This wall stands between two columns of stacked transceiver ports. Ports are 14.00 wide on a 14.25 pitch. Datum: cage roof's outer face (z toward board) and port mouths (y), mm.

Roof, z 0 to 0.25: slots 0.45 x 1.3 at y 10.1, 31.8, 51.8. Floor, z 25.0 to 25.25, ending at y 48.2: slots 0.45 x 1.9 at y 8.5, 23.3, 39.3, and 0.35 x 1.5 in line with the board's five holes. Rear cover, y 62.75 to 63: slots 0.35 x 1.5 at z 7, 15, 23. The wall ties all three together.

Latch plates on both sides bring tabs 0.3 x 1.70 at z 9.35 and 15.9, y 10.9, 14.6, 25.3, 29. Each pulls 22.5 N forward. Their front webs, 0.3 thick and 3 high, cross at z 12.625.

Connectors on both sides hang by grooves 1.2 high and deep. On +x: z 4.25 to y 52.5, z 8.05 to y 59. On -x the heights swap.

Board, z 25.5: plated 1.05 holes, y 11.3 to 43.3, every 8. Air crosses between columns. Quantity: 420,000 yearly.

Pitch less port leaves exactly 0.25, so that is the sheet. Nickel silver grounds the latch plates without plating, and 420,000 a year pays for a fast progressive die.

Nothing may stand into the ports, so the joints to roof, floor and cover are tabs in the wall's own plane. They're stamped straight. After fitting, the roof and floor tabs are folded over by 1 mm, and the forked rear tabs are spread behind the cover.

Latch slits are 1.62 long for tabs of 1.70, a press fit. Each tab's 22.5 N bears on 0.3 x 0.25 mm², or 300 MPa. A notch at the mouth, 0.35 deep, takes the latch plates' front webs.

Four ledges, 3.5 wide, are bent out to enter the connectors' grooves, two to each side. Because the heights swap between the sides, each ledge has a window of its own.

Five needle eyes, about 1.2 wide, grip the board. Round 2 mm vents let air cross.

The model, in CadQuery:

```python
"""Partition. Its tabs are straight as it is stamped; after fitting they are folded over roof and bottom plate, and spread behind the rear cover."""

import cadquery as cq

T = 0.25
BEND_R = 0.25
PLAY = 0.05
LATCH_T = 0.3  # sheet of the latch plates
KERF = 0.25  # gap punched round a lanced tab
PORT_H = 8.95
HEIGHT, DEPTH = 25.25, 63
MID = HEIGHT / 2
LEG_Z = MID - PORT_H - T - LATCH_T / 2  # from the cage's mid-height to each leg of a latch plate
VENT_D, VENT_Y, VENT_PITCH = 2, 11.6, 9.1
VENT_Z = (2.8, 6.75, MID, 18.5, 21)
PARTITION_VENTS = [(0, 3), (0.5, 3.5), (0, 5), (1, 5), (0.5, 4.5)]
MOUTH_VENTS = [(6.5, 6.75), (6.5, 22.25)]  # (y, z) in a partition
CAGE_PIN = (2.8, 0.7, 1.2, 0.6)
PIN_Y = [11.3 + 8 * i for i in range(5)]
ROOT = 0.55  # from a window's end to the middle of the tab that is bent square out of it
FOLD_R = 0.2
FOLD_L = 1
ROOF_TABS, ROOF_TAB_W = (10.1, 31.8, 51.8), 1.2
FLOOR_TABS, FLOOR_TAB_W = (8.5, 23.3, 39.3), 1.8
REAR_TABS, REAR_TAB = (7, 15, 23), (0.9, 1.4)  # a partition's forked tabs through the rear cover
FORK_ROOT, FORK_GAP, FORK_SPREAD = 0.15, 0.4, 0.4
FLOOR_END = 48.2
LEDGE_Y, LEDGE_Z, LEDGE_WINDOW = (50.7, 57.2), (3.4, 7.2), (4, 1.9)
LEDGE_W, LEDGE_REACH = LEDGE_WINDOW[0] - 2 * KERF, 1.2  # ledges bent in from these windows carry a housing
LATCH_TABS, LATCH_TAB, LATCH_GRIP = {1: (10.9, 25.3), -1: (14.6, 29)}, (0.65, 1.7), 0.08  # a tab is so much longer than its slit
EAR_H = 3
BODY_END = DEPTH - T


def bent(root, reach, width, radius=BEND_R):
    """A strip whose middle runs along y as far as root, then turns up to reach, with the inside radius."""
    bend = radius + T / 2
    return (
        cq.Workplane("YZ")
        .moveTo(0, -T / 2)
        .lineTo(root - bend, -T / 2)
        .tangentArcPoint((root + T / 2, bend), relative=False)
        .lineTo(root + T / 2, reach)
        .lineTo(root - T / 2, reach)
        .lineTo(root - T / 2, bend)
        .tangentArcPoint((root - bend, T / 2), relative=False)
        .lineTo(0, T / 2)
        .close()
        .extrude(width / 2, both=True)
    )


def on(origin, along, out):
    """A tab's place on a sheet: the tab's own y points along, and its z out."""
    return cq.Plane(origin, xDir=cq.Vector(*along).cross(cq.Vector(*out)), normal=out).location


def ledge_places(toward):
    """(y, z) of the two ledges that point toward +x or -x; the two sets cross, so that a partition has room for both."""
    return list(zip(LEDGE_Y, LEDGE_Z[::toward]))


def vent_row(first, last):
    return [VENT_Y + (first + i) * VENT_PITCH for i in range(int(last - first) + 1)]


def needle_pin(length, neck, width, eye, stem=0):
    """A needle-eye pin that stands on z = 0, with a stem below. The eye runs on past all that is wider than the hole."""
    foot, belly, tip = 0.2 * length, 0.52 * length, 0.2 * neck
    return (
        cq.Workplane("YZ")
        .moveTo(-neck / 2, -stem)
        .lineTo(neck / 2, -stem)
        .lineTo(neck / 2, foot)
        .threePointArc((width / 2, belly), (tip, length))
        .lineTo(-tip, length)
        .threePointArc((-width / 2, belly), (-neck / 2, foot))
        .close()
        .moveTo(0, belly)
        .ellipse(eye / 2, belly - foot)
        .extrude(T / 2, both=True)
    )


# the sheet in (y, z), with slits for the tabs on both sides of a latch plate
edge = HEIGHT - T
ear_y, ear_z = LATCH_T + PLAY, EAR_H / 2 + PLAY
outline = [
    (0, T),
    (BODY_END, T),
    (BODY_END, HEIGHT),
    (FLOOR_END + PLAY, HEIGHT),
    (FLOOR_END + PLAY, edge),
    (0, edge),
    (0, MID + ear_z),
    (ear_y, MID + ear_z),
    (ear_y, MID - ear_z),
    (0, MID - ear_z),
]
vents = [(y, z) for z, row in zip(VENT_Z, PARTITION_VENTS) for y in vent_row(*row)]
slits = [(y, MID + leg * LEG_Z) for side in (-1, 1) for y in LATCH_TABS[side] for leg in (-1, 1)]
partition = (
    cq.Workplane("YZ")
    .polyline(outline)
    .close()
    .pushPoints(vents + MOUTH_VENTS)
    .circle(VENT_D / 2)
    .pushPoints(slits)
    .rect(LATCH_TAB[1] - LATCH_GRIP, LATCH_T + PLAY)
    .extrude(T / 2, both=True)
)

pin = needle_pin(*CAGE_PIN, stem=T)
for y in PIN_Y:
    partition = partition.union(pin.translate((0, y, HEIGHT)))

length, across = REAR_TAB
prong = [
    (0, across / 2),
    (FORK_ROOT, across / 2),
    (length, across / 2 + FORK_SPREAD),
    (length, FORK_GAP / 2 + FORK_SPREAD),
    (FORK_ROOT, FORK_GAP / 2),
]
fork = (
    cq.Workplane("YZ")
    .polyline([(y, -z) for y, z in prong] + prong[::-1])
    .close()
    .extrude(T / 2, both=True)
)
for z in REAR_TABS:
    partition = partition.union(fork.translate((0, BODY_END, z)))

window = cq.Workplane("XY").box(*LEDGE_WINDOW, T, centered=(True, False, True))
ledge = bent(ROOT, LEDGE_REACH, LEDGE_W)
for toward in (-1, 1):
    for y, z in ledge_places(toward):
        place = on((0, y, z), (0, 0, 1), (toward, 0, 0))
        partition = partition.cut(window.val().moved(place)).union(ledge.val().moved(place))

for ys, width, z, way in ((ROOF_TABS, ROOF_TAB_W, T, -1), (FLOOR_TABS, FLOOR_TAB_W, HEIGHT - T, 1)):
    tab = bent(1.5 * T, FOLD_L, width, FOLD_R)
    for y in ys:
        partition = partition.union(tab.val().moved(on((0, y, z), (0, 0, way), (-1, 0, 0))))

result = partition
```
